Four small motors in a floor robot, two for its wheels and two for its side brushes, each need a first gear on the shaft, and one design should serve all: 400,000 a year. The shafts are 2 mm thick with a flat 0.7 mm from the axis; from the motor's face, the wheel motor's flat runs from 3.6 to 9.2 mm and the brush motor's from 2.2 to 7.8 mm. The mating gears have module 0.5, 20 degree teeth and a profile shift of -0.3: 44 teeth at 14 mm centres, lying 4.5 to 8.5 mm from the wheel motor's face, and 40 teeth at 13 mm, lying 2.6 to 5.6 mm from the brush motor's; the worst torque is 18.6 mN m, at speeds up to 5,500 rpm.

Both centre distances call for 12 teeth: 0.5 x (12 + 44) / 2 = 14 mm, and 0.5 x (12 + 40) / 2 = 13 mm. A shift of +0.3 balances the mating gears and thickens the roots of so small a pinion.

The pinion is 5.5 mm long. That fits either flat and covers the full width of either mating gear. At 18.6 mN m the teeth carry 18.6 / 3 = 6.2 N over 4 mm of width, about 10 MPa, which suits acetal. It also runs quietly with little grease, and moulds to size in one shot.

The D-shaped bore is 0.04 mm under the shaft's size, so it grips, while the flat carries the torque. A 0.3 mm chamfer at one end guides the shaft in. About 1.5 mm of material remains between the bore and the tooth roots.

The model, in CadQuery:

```python
"""Motor pinion. Its outer end lies on z = 0; the chamfered end, at z = 5.5, faces the motor."""

import math
import cadquery as cq

LEAD_IN = 0.3


def polar(r, degrees):
    return (r * math.cos(math.radians(degrees)), r * math.sin(math.radians(degrees)))


PINION = (0.5, 12, 0.3)
BACKLASH = 0.1
PRESS = 0.04
SHAFT_FLAT = 0.3
PINION_W = 5.5
WHEEL_MOTOR = dict(shaft=2)


def teeth(module, count, shift):
    """Involute teeth of 20 degrees. A pinion has a tooth on the X axis."""
    pressure, pitch = math.radians(20), module * count / 2
    base, tip, root = pitch * math.cos(pressure), pitch + module * (1 + shift), pitch - module * (1.25 - shift)
    involute = lambda a: math.tan(a) - a
    thickness = module * (math.pi / 2 + 2 * shift * math.tan(pressure)) - BACKLASH / 2
    half = lambda r: math.degrees(thickness / 2 / pitch + involute(pressure) - involute(math.acos(min(base / r, 1))))
    start, step = max(base, root), 360 / count
    middle = (start + tip) / 2
    outline = cq.Workplane("XY").moveTo(*polar(start, -half(start)))
    for k in range(count):
        a = k * step
        outline = (
            outline.threePointArc(polar(middle, a - half(middle)), polar(tip, a - half(tip)))
            .lineTo(*polar(tip, a + half(tip)))
            .threePointArc(polar(middle, a + half(middle)), polar(start, a + half(start)))
            .lineTo(*polar(root, a + half(root)))
            .lineTo(*polar(root, a + step - half(root)))
        )
        if k < count - 1:
            outline = outline.lineTo(*polar(start, a + step - half(start)))
    return outline.close()


def shaft_seat(motor, fit, z):
    """A D-shaped bore for a motor's shaft, from z = 0 up to a lead-in at z."""
    d = motor["shaft"]
    r, flat = (d - fit) / 2, d / 2 - SHAFT_FLAT
    y = math.sqrt(r**2 - flat**2)
    bore = cq.Workplane("XY").moveTo(flat, -y).lineTo(flat, y).threePointArc((-r, 0), (flat, -y)).close().extrude(z)
    depth = LEAD_IN + 0.1
    mouth = d / 2 + LEAD_IN
    lead_in = cq.Solid.makeCone(mouth - depth, mouth, depth, pnt=cq.Vector(0, 0, z - depth))
    return bore.union(cq.Workplane(obj=lead_in))


motor = WHEEL_MOTOR

result = teeth(*PINION).extrude(PINION_W).cut(shaft_seat(motor, PRESS, PINION_W))
```
